- Outer wall of a floor-mounted robot's base. It joins the base plate to the deck 95 mm above and closes the space between.
- Datum: centre of the lower face, angles from X.
- The deck above is Ø560. Eight 20 mm ribs inside reach a radius of 255 mm, at 22.5° and every 45° on. Outside, four 12 mm gussets stand at 45° and every 90° on.
- At 270°, height 50: a supply connector with a Ø49.4 body, a flat Ø78 flange against the wall and two M5 screws 64 mm apart, one above the other.
- At 90° a fitter must pass a hand and upright M12 screws, 57 mm tall. A cover closes this opening, on M5 screws at 75.5° and 104.5°, height 47.5.
- Worst load: 6.7 kN m of tipping and 13 kN of weight.
- Oily workshop dust.
- 60 a year.

The wall has to fill the step between the ribs' ends and the deck's edge, so it is 25 mm thick and Ø560 outside. As a ring on its own it would see 6.7 kN m / 5.4 million mm³ = 1.2 MPa, so strength doesn't set the thickness. The thickness does allow blind threads: the connector's are 13 mm deep and the cover's 11, with solid steel behind to keep dust out.

I cut it as a flat S235 strip, roll it and weld the seam. The hand opening is cut only then: it takes 65 of the strip's 95 mm, and a strip so weakened would kink there in the rolls. Turning it from solid would waste most of the plate.

The opening is 65 mm high, which passes the 57 mm screws upright. It spans 24°, about 117 mm round the outside, and lies between two ribs. A hand goes through, and sharp edges would cut it, so they are broken by 0.4 mm all round, inside and out. The Ø50 connector hole and the threads are drilled in a jig after rolling, so that rolling can't pull them out of place.

The connector's flange is flat and the wall is round. Without a seat, they touch only along the upright line through the two screws. At the sides a gap opens, from 1.1 mm at the hole to 2.7 mm at the flange's rim, and lets dust in. So the wall has a flat Ø80 seat round the hole, milled 2.9 mm deep in the same jig, and the connector's threads are 13 mm deep from that seat.

CAD program (CadQuery, mm):

```python
"""Drum."""

import math
import cadquery as cq

PITCH = {4: 0.7, 5: 0.8, 6: 1, 8: 1.25, 10: 1.5, 12: 1.75, 16: 2, 20: 2.5}  # ISO 261, coarse


def polar(radius, angle):
    return radius * math.cos(math.radians(angle)), radius * math.sin(math.radians(angle))


def both(size, middle=0):
    return middle - size, middle + size


DRUM_D, DRUM_T, DRUM_H = 560, 25, 95
EDGE = 0.4  # the hand opening's edges are broken by so much
HAND_ARC = 24
HAND_ZS = (15, 80)
HAND_BOLT_ANGLES = both(14.5, 90)
INLET_Z = 50
INLET_D = 50
INLET_SCREWS = 32
SEAT_D, SEAT_DEPTH = 80, 2.9  # a flat for the connector's flange; the round wall falls back 2.87 at its rim
THREAD = 5
DRUM_THREAD_DEPTH = 13  # from the seat
HAND_THREAD_DEPTH = 11


def tap_drill(size):
    return round((size - PITCH[size]) * 20) / 20


def tap(part, plane, points, size, depth):
    """Cuts threaded holes in the part. A blind thread is drilled two pitches deeper."""
    workplane = cq.Workplane(plane)
    part = part.copyWorkplane(workplane).pushPoints(points).hole(tap_drill(size), depth + 2 * PITCH[size])
    return part.copyWorkplane(workplane).pushPoints(points).hole(size, depth)


def shell(inside, outside, zs, middle, arc):
    """A part of a ring about z: between two radii and two heights, and over an arc about the angle middle."""
    return (
        cq.Workplane("XZ")
        .polyline([(inside, zs[0]), (outside, zs[0]), (outside, zs[1]), (inside, zs[1])])
        .close()
        .revolve(arc, (0, 0, 0), (0, 1, 0))
        .rotate((0, 0, 0), (0, 0, 1), middle - arc / 2)
    )


drum = (
    cq.Workplane("XY")
    .circle(DRUM_D / 2)
    .circle(DRUM_D / 2 - DRUM_T)
    .extrude(DRUM_H)
    .cut(shell(DRUM_D / 2 - DRUM_T - 1, DRUM_D / 2 + 1, HAND_ZS, 90, HAND_ARC))
)

# the hand opening's edges in the wall's two round faces
drum = drum.edges("|Z or %CIRCLE").filter(lambda e: e.Center().y > DRUM_D / 4).chamfer(EDGE)

# the inlet and its seat
inlet = cq.Workplane("XZ", origin=(0, -DRUM_D / 2, INLET_Z))
drum = drum.copyWorkplane(inlet).pushPoints([(0, 0)]).hole(SEAT_D, SEAT_DEPTH)
drum = drum.copyWorkplane(inlet).pushPoints([(0, 0)]).hole(INLET_D, DRUM_T + 2)

seat = cq.Plane(origin=(0, SEAT_DEPTH - DRUM_D / 2, INLET_Z), xDir=(1, 0, 0), normal=(0, -1, 0))
drum = tap(drum, seat, [(0, z) for z in both(INLET_SCREWS)], THREAD, DRUM_THREAD_DEPTH)

for angle in HAND_BOLT_ANGLES:
    side = cq.Plane(origin=(*polar(DRUM_D / 2, angle), DRUM_H / 2), xDir=(0, 0, 1), normal=(*polar(1, angle), 0))
    drum = tap(drum, side, [(0, 0)], THREAD, HAND_THREAD_DEPTH)

result = drum
```
